- A visible cover at the back of a robot's pelvis, over the screws of the waist joint.
- Where it sits: a round rebate of 45.6 mm in a painted casting, 0.5 mm deep. The rebate's floor is the datum. Inside it is a milled pocket of 40 mm, 3 mm deep.
- Under it: six M4 screw heads on a 30 mm circle, their tops 5.5 mm below the datum.
- Above the datum it may rise 5 mm.
- It carries no load but knocks and the touch of hands. It has to stay on when the robot falls, yet come off for service without harm to the casting.
- 3,000 a year.

Nothing but its own weight and knocks acts on the cap, so it needs no screws. A skirt of 39.8 drops into the 40 mm pocket and leaves 0.1 all round for a peelable adhesive. The skirt is 2.7 deep, so the rim reaches the datum before the skirt touches the pocket's floor. It also stays well above the screw heads.

PC-ABS is tough enough for falls and takes the robot's colour in the mould. The rim is 45 across and sits in the rebate. From there a shallow dome rises to 3 mm, and only about 0.6 mm of the rim's edge stands out of the casting.

Six 6 mm holes go through the dome on a 30 mm circle. They widen outward, so their pins draw with the mould. The underside is flat inside the skirt, which lets the tool part plainly at the rim.

The model, in OpenSCAD:

```openscad
// Waist cap.

$fn = 180;

circle_d = 30;  // circle of the holes
draft = 2;
slope = tan(draft);

cap_d = 45;
cap_seat = 40;
cap_h = 3;

d = 6;
eps = 0.01;

// A shallow dome with a skirt that is bonded into the casting's pocket.
module joint_cap() {
    r = cap_d / 2;
    skirt = cap_seat / 2 - 0.1;

    // The dome's arc is level at the axis and ends at the rim.
    rim_r = r - 0.2;
    rim_z = 1.1;
    drop = cap_h - rim_z;
    dome_r = (rim_r * rim_r + drop * drop) / (2 * drop);
    dome_a = asin(rim_r / dome_r);
    steps = 32;

    rotate_extrude()
        polygon(concat(
            [
                [0, 0],
                [skirt - 1.4, 0],
                [skirt - 1.3, -2.7],
                [skirt - 0.3, -2.7],
                [skirt, -2.2],
                [skirt, 0],
                [r, 0]
            ],
            [
                for (k = [0 : steps])
                    let (a = dome_a * (1 - k / steps))
                    [dome_r * sin(a), cap_h - dome_r * (1 - cos(a))]
            ]
        ));
}

difference() {
    joint_cap();

    for (k = [0 : 5])
        rotate([0, 0, 30 + k * 60])
            translate([circle_d / 2, 0, -eps])
                cylinder(h = 4, r1 = d / 2, r2 = d / 2 + 4 * slope);
}
```
